Lower shell of a prosthetic left hand. It closes the palm over four finger motors and lets the thumb through. Coordinates in mm from the middle of the wrist ring: x to the fingers, y to the little finger, z out of the back.

- Back shell: meets this cover at z = 0, from y ±22.7 at x 1 to y −34 and +37 at x 75.
- Motors: undersides at z −12. Finger housings: −13.2.
- M1.6 threads: at (66, −16) and (63, 18), faces at z −1; at (11.8, 21), face at z −7.5.
- Thumb axle: along x at y −16, z −26, between lugs from x 11 to 43. The lugs' bracket, 8 thick, rises from the axle at 35° toward the little finger; it reaches 17 from the axle, and 27 on the wrist side of x 14.6. The barrel has radius 4.8; a flange of radius 12 moves between x 30.5 and 38. The thumb swings 70°.
- A rubber pad, 18 × 46 × 1.5, long side across, at (61, 1.5).
- In a key grip the thumb lies flat near (40, −17, −23).

Depth below z = 0: up to 32 mm. Objects of 2 kg press on it. Dust should not reach the motors through the thumb's opening. 120 a year.

The palm is a free-form shell with posts inside and a window in its side. At 120 a year I print it in PA12 powder, which needs no mould and allows the undercuts round the thumb. It is dyed, so scratches do not show white.

The wall is 1.7 mm. Behind the sunk wrist edge of the pad's seat an even skin would leave only 0.9 mm at x 52, so the inside is filled up to z −17.3 there, from x 49 to 55, which gives 1.7 mm again. Three posts run up to the threads with 1.9 mm holes, so the screws clamp solid nylon and do not bend the shell. Two of the screw heads lie within the pad's area.

The window follows the flange with a small gap and is wider round the barrel, where the thumb's lead passes. Behind it a 1.3 mm floor, thinned to 0.9 mm over the window's top and with its upper face at z −12.3, shields most of the index finger's motor and clears it by 0.3 mm. Beside the front lug the floor stops at y −20.8 and leaves up to 5 mm of the gearbox's width open to dust. The other motors lie beside this floor, so some dust can still reach them. The floor cannot be wider, as the lugs must pass it when the cover is pushed on. Before that, each motor must be wrapped in one turn of 0.06 mm polyimide tape, from the front of its gearbox to the end of its can, to keep dust out of the open gears. Where the tape overlaps, the floor still clears it by almost 0.2 mm.

A flat seat of 18.6 × 46.6 mm at z −19 takes the glued pad. It is sunk about 1 mm at the wrist side and stands proud toward the fingers, where the palm gets shallower. The skin is cut flat where the thumb rests in the key grip. Behind this flat a full wall would run 0.1 mm into the lower outer edge of the index finger's housing, near x 50. So the inside is hollowed by up to 0.5 mm along that edge, from x 49 to 60, which leaves a gap of 0.25 mm there; 1.2 mm of wall remains. Toward the fingers the edge is trimmed square to each finger.

The model, in FreeCAD:

```python
"""Palm cover."""

import math
import FreeCAD as App
import Part
from FreeCAD import Vector

PX = Vector(1, 0, 0)
NZ = Vector(0, 0, -1)


def polar(r, angle):
    return r * math.cos(math.radians(angle)), r * math.sin(math.radians(angle))


KNUCKLES_AT = [(86, -26.5, -6), (87, -8.2, -1.5), (86, 10.6, 3), (84, 29.4, 7.5)]  # x, y, splay
HAND_WALL = 1.7
SEAM_X = -13
SEAM_GAP = 0.2
HAND = [(1.1, -22.7, 22.7, -22.7, 22.7, (2, 2), 0), (6, -23.5, 24.5, -25, 22.7, (2, 2.1), 0), (14, -26, 28, -27, 22, (2.1, 2.6), 0), (23, -29, 32, -28, 21.5, (2.2, 3.1), 0),
        (36, -32, 34, -26, 20, (2.4, 3.4), 0), (48, -33, 36, -21, 18, (2.7, 4.2), 0), (60, -34, 37, -18, 15.5, (3.2, 5.4), 0), (75, -34.2, 37, -17, 12, (4, 5.4), 0)]
PALM_SCREWS = [(66, -16, -1), (63, 18, -1), (11.8, 21, -7.5)]  # x, y, top of the post
PALM_SCREW_SEATS = (-14.2, -14.2, -10.2)
THENAR_AT, THENAR_WAY = (40, -17, -23), (-0.1, -0.6, -0.8)  # the flat that the thumb lies on in the key grip
THUMB_WELL = (-13.6, -12.3)
PALM_PAD = (18, 46, 1.5)
PALM_PAD_AT = (61, 1.5, -19)
PAD_BACKING = (49, 55)  # x, from and to, of the filling behind the sunk edge of the pad's seat
SWING_AT = (-16, -26)
BRACKET_TILT = 35
THUMB_X = 26
BRACKET_BEAM = (6.5, 17)
LUGS = [(11, 17), (38, 43)]
BARREL_R = 4.8
BARREL_L = 18
FLANGE_R = 12
FLANGE_T = 4.5
FLANGE_X = BARREL_L / 2 - FLANGE_T
NOTCH_X = THUMB_X + FLANGE_X - 0.2
HOUSING_W = 12.6
HOUSING_BOTTOM = -13.2
HOUSING_REAR = -36  # from the knuckle, as is the next
CHANNEL_END = -26.4  # from here on the housing's underside rises toward the knuckle
HOUSING_GAP = 0.25


def facing(at, z_dir):
    return App.Placement(Vector(*at), App.Rotation(Vector(0, 0, 1), Vector(*z_dir)))


RAYS = [App.Placement(Vector(x, y, 0), App.Rotation(Vector(0, 0, 1), splay)) for x, y, splay in KNUCKLES_AT]


def belt(a, b):
    """The face (y, z) inside a belt that runs round two discs (y, z, radius)."""
    def on(disc, angle):
        y, z = polar(disc[2], angle)
        return Vector(0, disc[0] + y, disc[1] + z)

    dy, dz = b[0] - a[0], b[1] - a[1]
    way = math.degrees(math.atan2(dz, dy))
    turn = math.degrees(math.acos((a[2] - b[2]) / math.hypot(dy, dz)))
    rim = [Part.LineSegment(on(a, way - turn), on(b, way - turn)),
           Part.Arc(on(b, way - turn), on(b, way), on(b, way + turn)),
           Part.LineSegment(on(b, way + turn), on(a, way + turn)),
           Part.Arc(on(a, way + turn), on(a, way + 180), on(a, way - turn))]
    return Part.Face(Part.Wire([curve.toShape() for curve in rim]))


def lengthwise(face, x0, x1):
    """Extrudes an end outline (y, z), drawn about the thumb's swing axis, from x0 to x1."""
    return face.translated(Vector(x0, *SWING_AT)).extrude(PX * (x1 - x0))


def block(x0, x1, y0, y1, z0, z1, at=App.Placement()):
    return Part.makeBox(x1 - x0, y1 - y0, z1 - z0, Vector(x0, y0, z0)).transformed(at.toMatrix())


def rod(at, along, d, length):
    return Part.makeCylinder(d / 2, length, Vector(*at), along)


def spaced(fine, count):
    """count + 1 points at even steps along a finely divided curve."""
    run = [0]
    for a, b in zip(fine, fine[1:]):
        run.append(run[-1] + (b - a).Length)
    points, i = [fine[0]], 0
    for k in range(1, count):
        s = run[-1] * k / count
        while run[i + 1] <= s:
            i += 1
        points.append(fine[i] + (fine[i + 1] - fine[i]) * ((s - run[i]) / (run[i + 1] - run[i])))
    return points + [fine[-1]]


def arch(points, up):
    """A cubic spline through evenly spaced points, upright at both ends."""
    step = (points[1] - points[0]).Length
    last = len(points) - 1
    # slopes at the points, for a continuous curvature
    slopes, shares = [Vector(0, 0, up * step)], [0]
    for i in range(1, last):
        share = 1 / (4 - shares[-1])
        slopes.append(((points[i + 1] - points[i - 1]) * 3 - slopes[-1]) * share)
        shares.append(share)
    slopes.append(Vector(0, 0, -up * step))
    for i in range(last - 1, 0, -1):
        slopes[i] = slopes[i] - slopes[i + 1] * shares[i]
    after = [p + m * (1 / 3) for p, m in zip(points, slopes)]
    before = [p - m * (1 / 3) for p, m in zip(points, slopes)]
    poles = [points[0], after[0], *(after[i] * 2 - before[i + 1] for i in range(1, last)), before[last], points[last]]
    curve = Part.BSplineCurve()
    curve.buildFromPolesMultsKnots(poles, [4] + [1] * (last - 1) + [4], [float(i) for i in range(last + 1)], False, 3)
    return curve.toShape()


def section(x, y0, y1, z0, z1, n, mid):
    """The lower half of the outline at x: a fullness of 2 is an ellipse, 6 nearly square."""
    y, half, high, power = (y0 + y1) / 2, (y1 - y0) / 2, z0 - mid, n[1]
    turns = [polar(1, k * 180 / 400) for k in range(1, 400)]
    fine = [Vector(x, y + half * math.copysign(abs(c) ** (2 / power), c), mid + high * s ** (2 / power)) for c, s in turns]
    start, end = Vector(x, y1, mid), Vector(x, y0, mid)
    return Part.Wire([arch(spaced([start, *fine, end], 16), -1), Part.LineSegment(end, start).toShape()])


def even(rows, count=22):
    """Rows at even steps, on curves that pass through the given ones and never overshoot them."""
    flat = [(*r[:5], *r[5], r[6]) for r in rows]
    steps = [math.hypot(b[0] - a[0], max(abs(v - u) for u, v in zip(a[1:5], b[1:5]))) for a, b in zip(flat, flat[1:])]
    rates = [[(v - u) / h for u, v in zip(a, b)] for a, b, h in zip(flat, flat[1:], steps)]
    slopes = [rates[0], *([2 * p * q / (p + q) if p * q > 0 else 0 for p, q in zip(a, b)] for a, b in zip(rates, rates[1:])), rates[-1]]
    out = []
    for i in range(count):
        s, k = i * sum(steps) / (count - 1), 0
        while k < len(steps) - 1 and s > steps[k]:
            s, k = s - steps[k], k + 1
        t, h = s / steps[k], steps[k]
        r = [(1 + 2 * t) * (1 - t) ** 2 * a + t * (1 - t) ** 2 * h * p + t * t * (3 - 2 * t) * b + t * t * (t - 1) * h * q for a, b, p, q in zip(flat[k], flat[k + 1], slopes[k], slopes[k + 1])]
        out.append((*r[:5], (r[5], r[6]), r[7]))
    return out


def body(rows, wall=0.0):
    """The lower half of a smooth solid along x. With wall: the room inside, which runs past the open ends and past the parting."""
    past = 0.3 if wall else 0
    near = [(rows[max(k - 1, 0)], rows[min(k + 1, len(rows) - 1)]) for k in range(len(rows))]
    rows = [(r[0], *(r[i] + wall * math.hypot(1, (b[i] - a[i]) / (b[0] - a[0])) * (1 if i % 2 else -1) for i in range(1, 5)), *r[5:]) for r, (a, b) in zip(rows, near)]
    rows[0] = (rows[0][0] - past, *rows[0][1:])
    rows[-1] = (rows[-1][0] + past, *rows[-1][1:])
    return Part.makeLoft([section(*r[:6], r[6] + past) for r in even(rows)], True, False, False, 8)


pad_x, pad_y, pad_z = PALM_PAD_AT

room = body(HAND, HAND_WALL)
room = room.cut(block(-60, 60, -60, 60, -HAND_WALL, 20, facing(THENAR_AT, THENAR_WAY)))
room = room.cut(block(*PAD_BACKING, -40, 40, -40, pad_z + HAND_WALL))  # keeps the full wall behind the pad's seat
for x0, x1, y in ((LUGS[0][0] - 2, LUGS[1][1] + 2, -BARREL_R), (LUGS[0][1] + 0.5, LUGS[1][0] - 0.5, 2)):
    room = room.cut(block(x0, x1, -40, SWING_AT[0] + y, *THUMB_WELL))
for (x, y, top), seat in zip(PALM_SCREWS, PALM_SCREW_SEATS):
    room = room.cut(rod((x, y, top), NZ, 3.7, 30))
    room = room.cut(rod((x, y, seat + 1.2), NZ, 5.4, 30))
room = room.removeSplitter()

cover = body(HAND)
cover = cover.cut(block(-60, 60, -60, 60, 0, 20, facing(THENAR_AT, THENAR_WAY)))
seat_l, seat_w = PALM_PAD[0] + 0.6, PALM_PAD[1] + 0.6
pad_seat = Part.makeBox(seat_l, seat_w, 4, Vector(pad_x - seat_l / 2, pad_y - seat_w / 2, pad_z))
pad_seat = pad_seat.makeFillet(3.3, [e for e in pad_seat.Edges if e.BoundBox.ZLength > 1])
cover = cover.fuse(pad_seat).removeSplitter()
cover = cover.cut(pad_seat.translated(Vector(0, 0, -4)))
cover = cover.cut(room)
cover = cover.cut(block(HOUSING_REAR - HOUSING_GAP, CHANNEL_END + 1, -HOUSING_W / 2 - HOUSING_GAP, 0, HOUSING_BOTTOM - HOUSING_GAP, 0, RAYS[0]))  # hollow along the index finger's housing
for ray, y0, y1 in zip(RAYS, (-20, -9.3, -9.3, -9.3), (9.3, 9.3, 9.3, 20)):
    cover = cover.cut(block(SEAM_X - SEAM_GAP, 20, y0, y1, -30, 30, ray))
cover = cover.removeSplitter()
for (x, y, top), seat in zip(PALM_SCREWS, PALM_SCREW_SEATS):
    cover = cover.cut(rod((x, y, top), NZ, 1.9, 30))
    cover = cover.cut(rod((x, y, seat), NZ, 3.3, 30))
cover = cover.cut(lengthwise(belt((0, 0, BARREL_R + 0.2), (*polar(BRACKET_BEAM[1], BRACKET_TILT), BARREL_R + 0.2)), LUGS[0][0] - 0.5, LUGS[1][1] + 0.5))
cover = cover.cut(lengthwise(belt((0, 0, 8.5), (-10, 5, 7.8)), LUGS[0][0] - 0.5, LUGS[1][1] + 0.5))  # window for the thumb and its lead
cover = cover.cut(rod((NOTCH_X - 0.3, *SWING_AT), PX, 2 * FLANGE_R + 0.7, LUGS[1][0] - NOTCH_X + 0.8))

result = cover.removeSplitter()
Part.show(result)
```
